At the front of a swimming inspection robot, a shell must keep a camera and lamps dry at 0.5 bar and part the water smoothly. With x forward from its back face, it takes a 12 x 22 mm camera on the axis behind a 14 mm pane, lamps at z = ±15 behind 10 mm panes, a rounded triangular pane of 48 x 34 mm in each cheek (all panes 2 mm thick), an upright 66 x 44 x 1.6 mm circuit board beside the axis from x = 2.2 (its front edge has a notch 12 mm deep and 15 mm high that clears the camera), a leak probe of 14 x 6 mm and two ballast bars of 42 x 12 x 16 mm low down. A back plate closes it with a 47.5 mm pilot 2 mm high, an O-ring of 51 mm bore and M3 screws on a 51 mm square, everything inside enters from that end, and the group builds two a year.

Curved outside and full of seats inside, at two a year: that is a piece to print, in PA12. The back face is milled for the O-ring and the pores are sealed.

The back is 62 mm square, to give the ring and the screws their land. The shell swells to 67 x 69 mm at x = 26 and tapers in four slightly crowned facets to a narrow, upright nose at x = 90, where the three panes stand above one another. The walls are about 3 mm. Over a 63 mm span the pressure gives roughly 0.31 × 0.05 × 63² / 3² = 7 MPa.

Every pane lies in a recess from outside, so the water presses it onto its ledge. The mouth is 48 mm, just enough for the 44 mm board, which slides in between ribs. The bars are bonded in seats 2 mm deep on plinths, and the probe has its own pad.

The part in CadQuery (millimetres):

```python
"""Head shell."""

import math
import cadquery as cq

PITCH = 90
WALL = 3
PLAY = 0.25
INSERT_D = 4
INSERT_L = 5
BOARD_T = 1.6
PROBE = (14, 6, 1.5)
HEAD_ROWS = [(0, 31, 31, 0.4), (12, 33, 33.5, 1.5), (26, 33.5, 34.5, 2.5), (45, 29.5, 32.5, 2.5), (62, 23, 28, 2), (77, 15.5, 22.5, 1.2), (88, 9, 17.5, 0.5)]  # x, half width, half height, crown of the facets
NOSE_X, LAMP_Z, POD_D, LENS_BOSS_D = 90, 15, 14, 18
LAMP_PORT_D, LENS_PORT_D, PANE_T = 10, 14, 2
CHEEK_FROM, CHEEK_L, CHEEK_H, CHEEK_R, CHEEK_Y, CHEEK_SLOPE, CHEEK_LEDGE = 16, 48, 34, 8, 33.3, 13.5, 2.5
HEAD_BACK_T = 5
HEAD_MOUTH = 48
HEAD_BOLTS = 51
LAMP_BORE = 7
CAMERA_D = 12
LIGHT_BOARD_L = 66
LIGHT_BOARD_H = 44
LIGHT_BOARD_X = 2.2
LIGHT_BOARD_Y = 4.6
HEAD_PROBE = (24, -2.6, -29.5)  # on a pad in the head's floor
HEAD_WEIGHT, HEAD_WEIGHT_AT, HEAD_WEIGHT_SEAT = (42, 12, 16), (28, 13.6, -25), 2  # a bar of 65 g on each side of the floor takes up the head's lift
HEAD_WEIGHTS = [(HEAD_WEIGHT_AT[0], side * HEAD_WEIGHT_AT[1], HEAD_WEIGHT_AT[2]) for side in (1, -1)]


def corners(square):
    return [(a * square / 2, b * square / 2) for a, b in ((1, 1), (-1, 1), (-1, -1), (1, -1))]


def polar(radius, degrees):
    return radius * math.cos(math.radians(degrees)), radius * math.sin(math.radians(degrees))


def head_section(x, wide, high, crown):
    """Four crowned facets that meet in creases."""
    y, z = wide - crown, high - crown
    return (
        cq.Workplane("YZ", origin=(x, 0, 0))
        .moveTo(y, -z)
        .threePointArc((wide, 0), (y, z))
        .threePointArc((0, high), (-y, z))
        .threePointArc((-wide, 0), (-y, -z))
        .threePointArc((0, -high), (y, -z))
        .close()
        .val()
    )


def cheek_plane(side, out=0.0):
    """The outer face of the left (1) or right (-1) cheek window, moved out by a distance."""
    along, across = polar(1, -CHEEK_SLOPE)
    plane = cq.Plane((CHEEK_FROM, side * CHEEK_Y, 0), (along, side * across, 0), (-across, side * along, 0))
    return cq.Workplane(plane).workplane(offset=out)


def cheek_outline(plane, more=0.0):
    """A triangle with round corners that points forward."""
    points = [(CHEEK_R, CHEEK_R - CHEEK_H / 2), (CHEEK_L - CHEEK_R, 0), (CHEEK_R, CHEEK_H / 2 - CHEEK_R)]
    return plane.polyline(points).close().offset2D(CHEEK_R + more)


room_end = LIGHT_BOARD_X + LIGHT_BOARD_L + 0.2
board_y = LIGHT_BOARD_Y - BOARD_T / 2

room = cq.Workplane(obj=cq.Solid.makeLoft([head_section(x, wide - WALL - 0.2, high - WALL, crown) for x, wide, high, crown in HEAD_ROWS]))
room = room.intersect(cq.Workplane("YZ", origin=(HEAD_BACK_T, 0, 0)).rect(PITCH, PITCH).extrude(room_end - HEAD_BACK_T))
# bosses for the inserts, and ribs that guide the light board
room = room.cut(cq.Workplane("YZ").pushPoints(corners(HEAD_BOLTS + 8)).rect(16, 16).extrude(HEAD_BACK_T + 4))
rib_gap = LIGHT_BOARD_H - 3
room = room.cut(
    cq.Workplane("YZ")
    .pushPoints([(board_y, side * (PITCH + rib_gap) / 4) for side in (1, -1)])
    .rect(BOARD_T + 4, (PITCH - rib_gap) / 2)
    .extrude(NOSE_X)
)
room = room.cut(cq.Workplane("XY", origin=HEAD_PROBE).rect(PROBE[0], PROBE[1]).extrude(-2 * WALL))
# plinths of the weights
room = room.cut(
    cq.Workplane("XY", origin=(0, 0, HEAD_WEIGHT_SEAT))
    .pushPoints(HEAD_WEIGHTS)
    .rect(HEAD_WEIGHT[0] + WALL, HEAD_WEIGHT[1] + WALL)
    .extrude(-HEAD_WEIGHT[2])
)
for side in (1, -1):  # ledges under the cheek windows
    room = room.cut(cheek_outline(cheek_plane(side, 5), 2).extrude(-(5 + PANE_T + 2.5)))

shell = cq.Workplane(obj=cq.Solid.makeLoft([head_section(*row) for row in HEAD_ROWS]))
# pods of the two nose lights, and the camera's boss between them
nose = cq.Workplane("YZ", origin=(NOSE_X, 0, 0))
pods = nose.pushPoints([(0, LAMP_Z), (0, -LAMP_Z)]).circle(POD_D / 2).extrude(room_end - NOSE_X)
boss = cq.Workplane("YZ", origin=(NOSE_X, 0, 0)).circle(LENS_BOSS_D / 2 - 0.3).extrude(room_end - NOSE_X)
shell = shell.union(pods.union(boss)).cut(room)
shell = shell.cut(
    cq.Workplane("XY")
    .pushPoints(HEAD_WEIGHTS)
    .rect(HEAD_WEIGHT[0] + 2 * PLAY, HEAD_WEIGHT[1] + 2 * PLAY)
    .extrude(HEAD_WEIGHT[2] + 2 * PLAY)
)
shell = shell.cut(cq.Workplane("YZ").circle(HEAD_MOUTH / 2).extrude(HEAD_BACK_T + 1))
shell = shell.cut(cq.Workplane("YZ").center(board_y, 0).rect(BOARD_T + 2 * PLAY, LIGHT_BOARD_H + 2 * PLAY).extrude(room_end))
shell = shell.cut(cq.Workplane("YZ").pushPoints(corners(HEAD_BOLTS)).circle(INSERT_D / 2).extrude(INSERT_L + 1.5))
for z, port, bore in ((0, LENS_PORT_D, CAMERA_D + 0.3), (LAMP_Z, LAMP_PORT_D, LAMP_BORE), (-LAMP_Z, LAMP_PORT_D, LAMP_BORE)):
    shell = (
        shell.copyWorkplane(cq.Workplane("YZ", origin=(NOSE_X, 0, 0)))
        .pushPoints([(0, z)])
        .cboreHole(bore, port + 2 * PLAY, PANE_T, depth=NOSE_X - room_end + 1)
    )
for side in (1, -1):
    shell = shell.cut(cheek_outline(cheek_plane(side, -PANE_T), PLAY).extrude(10))
    shell = shell.cut(cheek_outline(cheek_plane(side, -PANE_T), -CHEEK_LEDGE).extrude(-4))

result = shell
```
